At the end of each quadcopter arm a brushless motor has to sit level and stay there. 8,000 mounts a year.

Measured from the motor axis, with the arm coming from -x, in mm:
- The arm is a tube, 16 h9 outside with a 14.4 bore. It ends at -32.9 and has a vertical 3.0 cross hole at -47.5 for an M3 screw.
- The motor sits on top. Its screws come from below: M3 on any circle from 16 to 30, M3 on a 19/25 cross, or M4 on a 30 circle. The shaft end needs an 8 mm hole.
- Three leads come out of the tube and must turn up to the motor without chafing.
- Thrust is 24.5 N upward.
- The air is damp. The tube must slide in without hand fitting, and the mould may have two slides at most.

Glass-filled nylon, PA6-GF30, gives a stiff part with all its openings in one shot. The mould parts at the middle of the disc, and a single slide forms the tube's socket.

The disc is 41 mm across and 6 mm thick. Four slots on the diagonals take M3 circles from 16 to 30 mm and end in 4.3 mm eyes for M4; four wider slots take the cross. These are 4.8 mm wide, so their M3 screws need washers.

The tube enters 25 mm between straight lands on a 16.1 mm circle. An M3 screw through bosses above and below draws the wide lands onto it, with its nut held in a hexagonal pocket. The screw fills its 3 mm holes and so sets the motor's tilt.

A window 8.5 mm wide between sleeve and disc lets the leads out over a rounded rim. It weakens the neck, so two ribs run under it.

Only the rim's outer edge is rounded, by 0.5 mm; the edge where the bore breaks into the window is sharp, and the cross screw's bare thread stands across the bore among the leads. Bare leads would chafe on both, and rounding the edge would still leave the thread. So each lead runs in a braided sleeve, all the way from the frame up to the motor, because the frame's own screws stand in the tube too. The bore leaves 5.7 mm on each side of the cross screw. A 14 AWG lead of 3.5 mm is about 4.5 mm thick in its braid, so two pass on one side and one on the other. The leads are the builder's, so the kit's designer is asked to pack twelve braided sleeves, each 240 mm long, with heat-shrink for their ends, and to show them in the building instructions.

The model, in CadQuery:

```python
"""Motor mount. The motor axis is z; the tube comes from -x."""

import math
import cadquery as cq

MOTOR_SQUARE = 410
MOTOR_R = MOTOR_SQUARE / math.sqrt(2)
NUT_FLATS, NUT_HEX_H, NUT_H, NUT_PLAY = 5.5, 2.4, 4, 0.1  # ISO 10511 M3
DRAFT = 1
EDGE_BREAK = 0.3
OVERLAP = 1  # how far one moulded feature runs into the next
TUBE_D = 16
TUBE_WALL = 0.8
TUBE_BORE = TUBE_D - 2 * TUBE_WALL
TUBE_START, TUBE_L, END_PLAY = 53, 204, 0.1  # along the arm from the frame's centre; the cross screw places the tube, just short of the socket's floor
BOLT_X, BOLT_HOLE = -47.5, 3  # cross screw, from the motor axis; screws fill their holes and so clock the motor face level
SADDLE_ARC, LAND_W, LAND_PLAY = 70, 4, 0.1  # the wide lands cradle the thin wall, so that the screw does not dent it
SOCKET_D, SOCKET_MOUTH, SOCKET_RAMP = TUBE_D + 0.2, TUBE_D + 1.2, 20  # at the floor, at the lead-in, and its angle
SLEEVE_D = 19.5
DISC_R, DISC_T, DISC_EDGE, NECK_X = 20.5, 6, 0.8, -32
MOUTH_X, NOSE_X, BORE_END_X = -58, -29.5, -26
WINDOW_W, WINDOW_X0, WINDOW_X1, WINDOW_CORNERS, WINDOW_FLOOR, WINDOW_BLEND = 8.5, -32, -15.5, (2.5, 4), 2.5, 0.5
SHAFT_HOLE = 8.5
SCREW_SLOT_W, SCREW_SLOT_CIRCLES = 3.3, (15, 30)  # M3 motor screws on any circle from 16 to 30
EYE_D = 4.3  # each of those slots ends in an eye for M4 motor screws on the 30 mm circle
WIDE_SLOT = [(6.5, 2.4, 1), (14.2, 2.4, 2.2)]  # M3 motor screws on the 19 and 25 mm crosses
RIM_CIRCLE, RIM_HOLE, RIM_RECESS_D, RIM_RECESS_H = 35, 2, 4, 1.5
MARK_D, MARK_DEPTH, EJECTORS, WINDOW_EJECTOR_X = 4, 0.1, ((17.5, 0), (-7.5, 15), (-7.5, -15)), -19
BOSS_D, BOSS_TOP, BOSS_TAPER, BOSS_BLEND, BOSS_ROOT = 8, 12.5, 9, 0.5, 0.8
HEAD_SEAT, HEAD_RECESS_D = 11.2, 5.9
NUT_BOSS_D, NUT_SEAT = 9.5, 9.3
NECK_RIB = ((-30, 5), (-16.5, 12))
NECK_RIB_T, NECK_RIB_H, NECK_RIB_TOE = 1.7, 8, 0.4


def about_x(corners):
    """A profile symmetric about x, through two corners (x, y, radius) and their mirror images."""
    (x0, y0, r0), (x1, y1, r1) = corners
    return (
        cq.Workplane("XY")
        .moveTo(x0 + r0, -y0)
        .lineTo(x1 - r1, -y1)
        .tangentArcPoint((r1, r1))
        .lineTo(x1, y1 - r1)
        .tangentArcPoint((-r1, r1))
        .lineTo(x0 + r0, y0)
        .tangentArcPoint((-r0, -r0))
        .lineTo(x0, -y0 + r0)
        .tangentArcPoint((r0, -r0))
        .close()
    )


def core(profile, top, depth):
    """What a mould's core leaves: widest at z = top, drawn in toward its floor."""
    return profile.extrude(depth, taper=DRAFT).mirror("XY").translate((0, 0, top))


def socket(mouth, floor, way_end):
    """The room for a tube's end along x: lead-in, seat, shoulder and the way on for the motor leads."""
    rim, way, depth = SOCKET_MOUTH / 2, TUBE_BORE / 2, floor - mouth
    ramp = (rim - way) / math.tan(math.radians(SOCKET_RAMP))
    seat = (
        cq.Workplane("XY")
        .polyline([
            (mouth, 0),
            (mouth, SOCKET_D / 2 + depth * math.tan(math.radians(DRAFT / 2))),
            (floor, SOCKET_D / 2),
            (floor, 0),
        ])
        .close()
        .revolve(360, (0, 0, 0), (1, 0, 0))
    )
    saddle = SLEEVE_D * math.tan(math.radians(SADDLE_ARC / 2))
    tube = cq.Workplane("YZ", origin=(mouth, 0, 0)).circle((TUBE_D + LAND_PLAY) / 2).extrude(depth)
    lands = (
        cq.Workplane("YZ", origin=(mouth, 0, 0))
        .rect(SLEEVE_D, LAND_W)
        .extrude(depth)
        .polyline([(0, 0), (saddle, SLEEVE_D), (-saddle, SLEEVE_D)])
        .close()
        .extrude(depth)
        .polyline([(0, 0), (-saddle, -SLEEVE_D), (saddle, -SLEEVE_D)])
        .close()
        .extrude(depth)
        .cut(tube)
    )
    passage = (
        cq.Workplane("XY")
        .polyline([
            (mouth, 0),
            (mouth, rim),
            (mouth + ramp, way),
            (floor, way),
            (way_end, way - (way_end - floor) * math.tan(math.radians(DRAFT))),
            (way_end, 0),
        ])
        .close()
        .revolve(360, (0, 0, 0), (1, 0, 0))
    )
    return seat.cut(lands).union(passage)


def mount_socket():
    """The cross screw draws the sleeve down on the tube from above and below."""
    return socket(MOUTH_X, TUBE_START + TUBE_L - MOTOR_R + END_PLAY, BORE_END_X)


half, top = DISC_T / 2, SLEEVE_D / 2
neck_y = top - EDGE_BREAK
touch_angle = math.atan2(neck_y, NECK_X) - math.acos(DISC_R / math.hypot(NECK_X, neck_y))
touch_x, touch_y = DISC_R * math.cos(touch_angle), DISC_R * math.sin(touch_angle)
disc = (
    cq.Workplane("XY")
    .moveTo(touch_x, -touch_y)
    .threePointArc((DISC_R, 0), (touch_x, touch_y))
    .lineTo(NECK_X, neck_y)
    .lineTo(NECK_X, -neck_y)
    .close()
    .extrude(half, taper=DRAFT)
    .faces(">Z")
    .edges("not <X")
    .fillet(DISC_EDGE)
    .mirror("XY", union=True)
)
sleeve = (
    cq.Workplane("XY")
    .moveTo(NOSE_X + top, 0)
    .lineTo(MOUTH_X, 0)
    .lineTo(MOUTH_X, top - EDGE_BREAK)
    .lineTo(MOUTH_X + EDGE_BREAK, top)
    .lineTo(NOSE_X, top)
    .threePointArc((NOSE_X + top * math.sqrt(0.5), top * math.sqrt(0.5)), (NOSE_X + top, 0))
    .close()
    .revolve(360, (0, 0, 0), (1, 0, 0))
)
mount = disc.union(sleeve)

# bosses of the cross screw
nut_end = NUT_SEAT + NUT_HEX_H
head_boss = cq.Solid.makeCone(
    BOSS_D / 2 + BOSS_TOP * math.tan(math.radians(BOSS_TAPER)), BOSS_D / 2, BOSS_TOP, cq.Vector(BOLT_X, 0, 0)
)
nut_boss = cq.Solid.makeCone(
    NUT_BOSS_D / 2, NUT_BOSS_D / 2 + nut_end * math.tan(math.radians(2 * DRAFT)), nut_end, cq.Vector(BOLT_X, 0, -nut_end)
)
mount = mount.union(head_boss).union(nut_boss)
mount = (
    mount.edges()
    .filter(lambda e: e.geomType() == "BSPLINE" and abs(e.Center().x - BOLT_X) < NUT_BOSS_D)
    .fillet(BOSS_ROOT)
)
mount = mount.faces("<Z or >Z").edges().fillet(BOSS_BLEND)

# ribs under the neck
(start_x, start_y), (end_x, end_y) = NECK_RIB
length = math.hypot(end_x - start_x, end_y - start_y)
heading = math.degrees(math.atan2(end_y - start_y, end_x - start_x))
above_slope = (
    cq.Workplane("XZ")
    .polyline([
        (length, half + NECK_RIB_TOE),
        (length, 2 * NECK_RIB_H),
        (0, 2 * NECK_RIB_H),
        (0, NECK_RIB_H + NECK_RIB_TOE),
    ])
    .close()
    .extrude(NECK_RIB_T, both=True)
)
rib = (
    cq.Workplane("XY")
    .center(length / 2, 0)
    .rect(length, NECK_RIB_T)
    .extrude(NECK_RIB_H, taper=DRAFT)
    .cut(above_slope)
    .mirror("XY")
    .rotate((0, 0, 0), (0, 0, 1), heading)
    .translate((start_x, start_y, 0))
)
mount = mount.union(rib.mirror("XZ")).union(rib)

# motor face
slot_start, slot_end = (circle / 2 for circle in SCREW_SLOT_CIRCLES)
eye_x = slot_end - math.sqrt((EYE_D / 2) ** 2 - (SCREW_SLOT_W / 2) ** 2)
screw_slot = (
    cq.Workplane("XY")
    .moveTo(slot_start, -SCREW_SLOT_W / 2)
    .lineTo(eye_x, -SCREW_SLOT_W / 2)
    .threePointArc((slot_end + EYE_D / 2, 0), (eye_x, SCREW_SLOT_W / 2))
    .lineTo(slot_start, SCREW_SLOT_W / 2)
    .threePointArc((slot_start - SCREW_SLOT_W / 2, 0), (slot_start, -SCREW_SLOT_W / 2))
    .close()
)
shaft_core = core(cq.Workplane("XY").circle(SHAFT_HOLE / 2), half, half).mirror("XY", union=True)
screw_core = core(screw_slot, half, half).mirror("XY", union=True)
wide_core = core(about_x(WIDE_SLOT), half, half).mirror("XY", union=True)
mount = mount.cut(shaft_core)
for angle in range(0, 360, 90):
    mount = mount.cut(screw_core.rotate((0, 0, 0), (0, 0, 1), angle + 45))
    mount = mount.cut(wide_core.rotate((0, 0, 0), (0, 0, 1), angle))

# window for the motor leads, with a floor between disc and bore
window = about_x([(x, WINDOW_W / 2, r) for x, r in zip((WINDOW_X0, WINDOW_X1), WINDOW_CORNERS)])
window_core = core(window, top + OVERLAP, top + OVERLAP - WINDOW_FLOOR / 2)
mount = mount.cut(window_core).cut(window_core.mirror("XY"))

# the window's upper rim is rounded on its outer edge; the socket, cut next, leaves the inner edge sharp, so the leads wear braided sleeves
mount = (
    mount.edges()
    .filter(
        lambda e: WINDOW_X0 - OVERLAP < e.Center().x < NOSE_X + top
        and abs(e.Center().y) <= WINDOW_W / 2
        and min(e.startPoint().z, e.endPoint().z) > half - WINDOW_BLEND
        and e.geomType() != "LINE"
    )
    .fillet(WINDOW_BLEND)
)
mount = mount.cut(mount_socket())
mount = (
    mount.copyWorkplane(cq.Workplane(cq.Plane(origin=(0, 0, -half), xDir=(1, 0, 0), normal=(0, 0, -1))))
    .polarArray(RIM_CIRCLE / 2, 30, 360, 6)
    .cboreHole(RIM_HOLE, RIM_RECESS_D, RIM_RECESS_H, DISC_T)
)

# marks of the ejectors, and of the sleeves round the rim's core pins
ejector_marks = (
    cq.Workplane("XY", origin=(0, 0, -half))
    .pushPoints(EJECTORS)
    .circle(MARK_D / 2)
    .extrude(MARK_DEPTH, both=True)
)
window_mark = (
    cq.Workplane("XY", origin=(WINDOW_EJECTOR_X, 0, -WINDOW_FLOOR / 2))
    .circle(MARK_D / 2)
    .extrude(MARK_DEPTH, both=True)
)
sleeve_marks = (
    cq.Workplane("XY", origin=(0, 0, half))
    .polarArray(RIM_CIRCLE / 2, 30, 360, 6)
    .circle(MARK_D / 2)
    .extrude(MARK_DEPTH, both=True)
)
mount = mount.cut(ejector_marks).cut(window_mark).cut(sleeve_marks)

mount = (
    mount.copyWorkplane(cq.Workplane("XY", origin=(0, 0, BOSS_TOP)))
    .pushPoints([(BOLT_X, 0)])
    .cboreHole(BOLT_HOLE, HEAD_RECESS_D, BOSS_TOP - HEAD_SEAT, 2 * BOSS_TOP)
)
nut = (
    cq.Workplane("XY", origin=(BOLT_X, 0, -NUT_SEAT - NUT_H))
    .polygon(6, (NUT_FLATS + 2 * NUT_PLAY) / math.cos(math.pi / 6))
    .extrude(NUT_H)
)
mount = mount.cut(nut)
mount = mount.faces("<Z").edges("%LINE").chamfer(EDGE_BREAK)

result = mount
```
